- Holds a microscope eyepiece and moves it along its axis when turned, to suit the eye and the eye spacing.
- Datum: the flat plate under it (z = 0).
- Socket inside: 29.47 mm diameter, up to z = 17.2, bored 26 mm. It has a right-handed helical groove of 14 mm lead, 1.6 mm wide and 0.9 mm deep.
- Travel: from resting on the plate to 13 mm above it. An M2.5 x 3 dog-point screw, carried by this part, follows the groove; it stands 2.2 mm above the lower edge.
- Eyepiece: 23.15 mm shank, 20 mm long. Its shoulder rests on this part, at z = 24.4 in the lowest position.
- A finger pad begins 19 mm from the axis, up to z = 2.4. On the other side a fixed strap, from z = 1 to 1.9, comes to 17 mm from the axis at the smallest eye spacing.
- A scale must show 20 mm of eye spacing; each millimetre needs 0.5 mm of travel. It is read against a line along the socket, which lies 40 degrees clockwise, seen from above, of the groove's point at z = 3.7. The first tick meets the line at 1.5 mm of travel, for a spacing of 75 mm.
- Turning torque: about 30 N mm. 8,000 a year, two in each microscope.

One turned sleeve does both jobs: a 29.5 mm bore runs on the socket, and a 23.2 mm bore above it takes the eyepiece. Turning keeps the two concentric. 6061 bar is light and can be anodised black.

The length is 24.4 mm, set by the eyepiece's shoulder. The skirt is 33 mm across, clear of the finger pad and, by 0.5 mm, of the strap. Its 1.75 mm wall gives the dog-point screw nearly four pitches, enough for 30 N mm.

A ring of 35 mm with 48 shallow flutes gives grip. On the skirt, 21 ticks stand 12.9 degrees apart: 0.5 mm of travel on a 14 mm lead.

The short length has a price. The eyepiece is held over 7.1 mm only, and fully out just 4.2 mm of skirt stays on the socket, so both fits must be close.

The model, in FreeCAD:

```python
"""Eyetube, drawn 1.5 mm above the plate. The plate's face, z = 0 in the brief, is at z = 10.1 here (GRIP_TOP)."""

import FreeCAD as App
import Part
from FreeCAD import Vector
from math import cos, radians, sin

TICK = 0.15  # depth of the engraved scales


def polar(r, angle, z=0):
    return Vector(r * cos(radians(angle)), r * sin(radians(angle)), z)


def pin(d, start, end, at=Vector(0, 0, 0)):
    """A round boss or hole from start to end."""
    return Part.makeCylinder(d / 2, end - start, at + Vector(0, 0, start))


GUIDE_T = 7
TUBE_BORE = 23.2
EYE_TOP = GUIDE_T + 0.1
GRIP_TOP = EYE_TOP + 3
DIOPTER_D = 29.5
DIOPTER_LEAD = 14
DIOPTER_TRAVEL = (-1.5, 11.5)
SKIRT_N = GRIP_TOP - DIOPTER_TRAVEL[0]
SKIRT_D = 33
EYETUBE_TOP = 36
DOG_N = SKIRT_N + 2.2
DOG_ANGLE = 130
DOG_HOLE = (2.5, 3)  # diameter, depth
DIOPTER_RING, DIOPTER_FLUTE, DIOPTER_TICK = (35, 23, 30), 2.381, 0.794
DIOPTER_FLUTES = [polar((DIOPTER_RING[0] + DIOPTER_FLUTE) / 2 - 0.45, 7.5 * k) for k in range(48)]
DIOPTER_TICKS = [(polar((SKIRT_D + DIOPTER_TICK) / 2 - TICK, 90 - 180 * k / DIOPTER_LEAD), 2 if k % 5 else 3) for k in range(21)]  # one for each mm of eye spacing: place, length
EYETUBE = [(SKIRT_D, SKIRT_N, 23), DIOPTER_RING, (27, 30, EYETUBE_TOP)]
EYETUBE_BORE = [(DIOPTER_D, SKIRT_N, 28.9), (TUBE_BORE, 28.9, EYETUBE_TOP)]

skirt, ring, top = [pin(*row) for row in EYETUBE]
eyetube = skirt.fuse(ring).fuse(top).removeSplitter()
for row in EYETUBE_BORE:
    eyetube = eyetube.cut(pin(*row))

eyetube = eyetube.cut([pin(DIOPTER_FLUTE, DIOPTER_RING[1], DIOPTER_RING[2], at) for at in DIOPTER_FLUTES])
eyetube = eyetube.cut([pin(DIOPTER_TICK, SKIRT_N, SKIRT_N + length, at) for at, length in DIOPTER_TICKS])

# the dog's hole goes through the skirt's wall, from 0.5 outside it
d, depth = DOG_HOLE
eyetube = eyetube.cut(Part.makeCylinder(d / 2, depth + 0.5, polar(SKIRT_D / 2 + 0.5, DOG_ANGLE, DOG_N), polar(-1, DOG_ANGLE)))

result = eyetube
Part.show(result)
```
